A thin plastic calf cover is carried by the shin tube of a prosthetic leg, through two of these holders at different heights. All distances are from the tube's axis.

- Tube: 30 mm across, smooth aluminium. It is pushed lengthwise through the holders after they are on the cover.
- The holder must grip the tube without play or rattle, and come off again by hand.
- Cover: behind the tube, with a flat round seat, 11 mm across, on its inner face at 32.2 mm.
- A 2.9 × 13 tapping screw comes through the cover from behind, with its head seated at 34.7 mm.
- Load: the cover's weight and knocks.
- Sweat and rain.
- Two to a leg, so 3,000 a year.

Apart from the bore's chamfers, the outline is the same at every height, so I cut it by laser from 8 mm acetal sheet. At 3,000 a year that avoids a mould, and acetal springs back and slides well on aluminium.

An open ring grips the tube. Its bore is 29 mm, 1 mm under the tube, and its wall 3.5 mm. A 20 mm gap in front lets it spread as the tube comes through. The ring still wraps about 273°, so the tube can't slip out sideways. A countersink gives both edges of the bore a 1 mm chamfer, to let the tube in.

The bore has to be that tight. Spread by only 0.1 mm, a ring like this presses on the tube with about 4 N in all; at a friction of 0.2 that holds 0.8 N lengthwise, or 1.6 N for the two, and the cover weighs about 2 N. The laser can also be 0.1 mm out in sheet this thick, which would leave no grip at all. With the 29 mm bore, two holders hold about 16 N when new, and still about 8 N if the acetal relaxes by half, at a stress of some 13 MPa.

A stem 7 mm wide runs back to the cover's seat at 32.2 mm. Its foot is 31.7 mm from the bore's centre, because the tight ring sits 0.5 mm further back on the tube. The foot is 7 × 8 mm, or 10.6 across the corners, which fits the 11 mm seat. A 2.3 mm pilot hole, 12 mm deep, is drilled into the foot at mid-height. The screw reaches 10.5 mm into it, and solid plastic remains between the hole and the ring.

The part in CadQuery (millimetres):

```python
"""Cover clip."""

import cadquery as cq

TUBE_D = 30
CLIP_HEIGHT = 8
CLIP_WALL = 3  # outside the tube's diameter; the tight bore makes the ring 3.5 thick
CLIP_GRIP = 1
CLIP_CHAMFER = 1
CLIP_MOUTH = 20
CLIP_STEM = 7
CLIP_FOOT = 32.2 - CLIP_GRIP / 2  # from the bore's centre, which sits half the grip behind the tube's axis
HOLE_D = 2.3
HOLE_DEPTH = 12  # to the depth of its full diameter

stem = cq.Workplane("XY").box(CLIP_FOOT, CLIP_STEM, CLIP_HEIGHT, centered=(False, True, False))
mouth = (
    cq.Workplane("XY")
    .box(TUBE_D, CLIP_MOUTH, CLIP_HEIGHT, centered=(False, True, False))
    .translate((-TUBE_D, 0, 0))
)

# Ring and stem, with both edges of the bore chamfered before the mouth is opened
blank = (
    cq.Workplane("XY")
    .circle(TUBE_D / 2 + CLIP_WALL)
    .extrude(CLIP_HEIGHT)
    .union(stem)
    .faces(">Z")
    .workplane(origin=(0, 0, 0))
    .hole(TUBE_D - CLIP_GRIP)
    .edges("%CIRCLE")
    .edges(cq.selectors.RadiusNthSelector(0))
    .chamfer(CLIP_CHAMFER)
    .cut(mouth)
)

# Screw hole in the foot, with a drill point
r = HOLE_D / 2
drill = (
    cq.Workplane("XY", origin=(CLIP_FOOT, 0, CLIP_HEIGHT / 2))
    .polyline([(0, 0), (0, r), (-HOLE_DEPTH, r), (-HOLE_DEPTH - 0.6 * r, 0)])
    .close()
    .revolve(360, (0, 0), (1, 0))
)

result = blank.cut(drill)
```
